A thumb pushes this button forward to lock a pair of pruning shears, and draws it back to free them. Heights are above a datum line through the pivot; distances run back along it, with the button forward.

- Painted aluminium handle surface at 13.5 mm, with two dovetail tracks under it: 10.8 mm across the foot, 8.6 at the neck, 5.0 between their inner walls. The steel below is at 11.3.
- Travel 4.5 mm, plus 1.6 mm spare forward. The tracks end about 34 and 25 back; the longer one's end is the rear stop. Their end walls are square to the handle's length, which lies 25° off the datum line, so they lean back toward the top.
- It carries the round tip of a lock arm: 4.4 mm across, 2 mm thick, centre 16.8 back and 17.8 high, rising and falling 0.2 mm.
- A sprung 3 mm ball must drop into notches at each end of travel; the forward notch is at 25.8. The notches are 0.6 mm deep; the spring is 2.9 mm across and 5.2 mm long when free.
- Gloved or wet thumbs, dirt, little grease.
- 100,000 pieces yearly.

The button slides on painted aluminium with little grease, so I mould it in acetal, which runs well dry. It is 13 mm wide and about 25 mm long, with a round hump at the front for the thumb to push or pull, and grooves across it for wet gloves.

Two dovetail rails hold it down with 0.2 mm of play. One is longer than the other, and its end meets the track's end when the button is drawn back.

Inside, a pocket takes the lock arm's tip with 0.15 mm of play on each side and free height above, so the arm can swing while the button moves straight. Behind it, a 3.1 mm bore holds the ball and its spring. Two more pockets even out the walls.

The mould parts along the middle, which frees the dovetails without extra slides; one slide from below forms the pockets.

The part in CadQuery (millimetres):

```python
"""Thumb slider. Pushed forward. Drawn back, its long rail meets the end of its track."""

import math

import cadquery as cq

SLOPE = math.radians(25)  # between the datum line, which follows the handle's front slope, and the handle's length

SLOPE_TOP = 13.5
TANG_TOP = 11.3
PAWL_TIP_R = 2.2
PAWL_TIP_ON_SLOPE = (16.8, 17.8)
SLIDER_TRAVEL = 4.5
FORK_PLAY = 0.15
SLIDER_W, SLIDER_TAIL = 13, 35.5
SLIDER_OUTLINE = [(11.2, 10), (SLIDER_TAIL, 10), (SLIDER_TAIL, 16.7, 0.8), (28.5, 18.8, 16), (22.5, 22.8, 3), (11.2, 17, 2)]
SLIDER_SECTION = [(SLOPE_TOP, 0), (25, 0), (25, 4.2), (18, 5.3), (16.2, SLIDER_W / 2), (SLOPE_TOP, SLIDER_W / 2)]  # height, half width
HUMP_AT, HUMP_R, RIB_COUNT, RIB_FIRST, RIB_PITCH = (19, 14.7, 0), 9, 9, 60, 14
SLIDER_POCKETS = [[(21.4, 9), (23.3, 9), (23.1, 21, 0.6), (21.4, 21.2, 0.6)], [(28.6, 9), (33.2, 9), (33, 15.6, 0.8), (28.7, 16.9, 0.8)]]
RAIL_INNER, RAIL_NECK, RAIL_FOOT, RAIL_PLAY = 2.7, 4.1, 5.2, 0.2  # half widths of its dovetail rails
RAIL_START = 13.8
NEAR_TRACK_END = 25.6  # both track ends are measured from the pivot along the handle's length, not the datum line
FAR_TRACK_END = 17.3
DETENT_AT = 25.8
DETENT_BORE_D = 3.1
DETENT_BORE_END = 18.7


def outline(corners):
    """A polygon of (x, y) or, for a rounded corner, (x, y, radius)."""
    points = [c[:2] for c in corners]
    sketch = cq.Sketch().polygon(points + points[:1])
    for x, y, *radius in corners:
        if radius:
            corner = cq.selectors.NearestToPointSelector((x, y, 0))
            sketch = sketch.reset().vertices(corner).fillet(radius[0])
    return sketch.reset()


def rail(side, end_x):
    """One of the slider's dovetail rails. Its end is square to the handle, not to the slope."""
    foot, top = TANG_TOP + RAIL_PLAY, SLOPE_TOP + 0.5
    section = [(foot, RAIL_INNER), (foot, RAIL_FOOT), (TANG_TOP + 0.8, RAIL_FOOT), (SLOPE_TOP - 0.7, RAIL_NECK),
               (top, RAIL_NECK), (top, RAIL_INNER)]

    def end(y):
        return (end_x + y * math.sin(SLOPE)) / math.cos(SLOPE)

    low, high = foot - 1, top + 1
    side_view = (
        cq.Workplane("XY", origin=(0, 0, -SLIDER_W / 2))
        .polyline([(RAIL_START, low), (end(low), low), (end(high), high), (RAIL_START, high)])
        .close()
        .extrude(SLIDER_W)
    )
    return (
        cq.Workplane("YZ", origin=(RAIL_START, 0, 0))
        .polyline([(y, side * z) for y, z in section])
        .close()
        .extrude(SLIDER_TAIL)
        .intersect(side_view)
    )


def slider_cores():
    """The fork for the pawl's arm, the detent's bore, and pockets that even the walls."""
    (x, y), fork = PAWL_TIP_ON_SLOPE, PAWL_TIP_R + FORK_PLAY
    fork_outline = [(x - fork - 0.12, 9), (x + 4.4, 9), (x + fork, y - 0.5), (x + fork - 0.04, y + 3.2, 0.8), (x - fork, y + 3.2, 0.8)]
    section = (
        cq.Workplane("YZ")
        .polyline([(9, -RAIL_INNER), (22, 0.25 - RAIL_INNER), (22, RAIL_INNER - 0.25), (9, RAIL_INNER)])
        .close()
        .extrude(SLIDER_TAIL)
    )
    bore = cq.Solid.makeCone(
        DETENT_BORE_D / 2 + 0.1, DETENT_BORE_D / 2, DETENT_BORE_END - 9,
        pnt=cq.Vector(DETENT_AT, 9, 0), dir=cq.Vector(0, 1, 0),
    )
    return (
        cq.Workplane("XY", origin=(0, 0, -RAIL_INNER))
        .placeSketch(outline(fork_outline), *[outline(pocket) for pocket in SLIDER_POCKETS])
        .extrude(2 * RAIL_INNER)
        .intersect(section)
        .union(cq.Workplane(obj=bore))
    )


travel_x = SLIDER_TRAVEL * math.cos(SLOPE)

hump = (
    cq.Workplane("XZ", origin=HUMP_AT)
    .placeSketch(outline([(0, 0), (HUMP_R, 0), (HUMP_R - 0.2, 4.2, 2), (HUMP_R - 3, 6), (0, 6)]))
    .revolve(360, (0, 0, 0), (0, 1, 0))
)
ribs = (
    cq.Workplane("XY", origin=HUMP_AT)
    .polarArray(HUMP_R + 0.45, RIB_FIRST, RIB_PITCH, RIB_COUNT, fill=False, rotate=False)
    .eachpoint(cq.Solid.makeCone(0.8, 1.2, SLIDER_W / 2), useLocalCoordinates=True)
)
section = cq.Workplane("YZ").polyline(SLIDER_SECTION).close().extrude(SLIDER_TAIL + 1)

slider = (
    cq.Workplane("XY")
    .placeSketch(outline(SLIDER_OUTLINE))
    .extrude(SLIDER_W / 2, taper=2)
    .union(hump)
    .cut(ribs)
    .intersect(section)
    .mirror("XY", union=True)
)
for side, end_x in ((1, NEAR_TRACK_END), (-1, FAR_TRACK_END - 0.3)):
    slider = slider.union(rail(side, end_x - travel_x))

result = slider.cut(slider_cores())
```
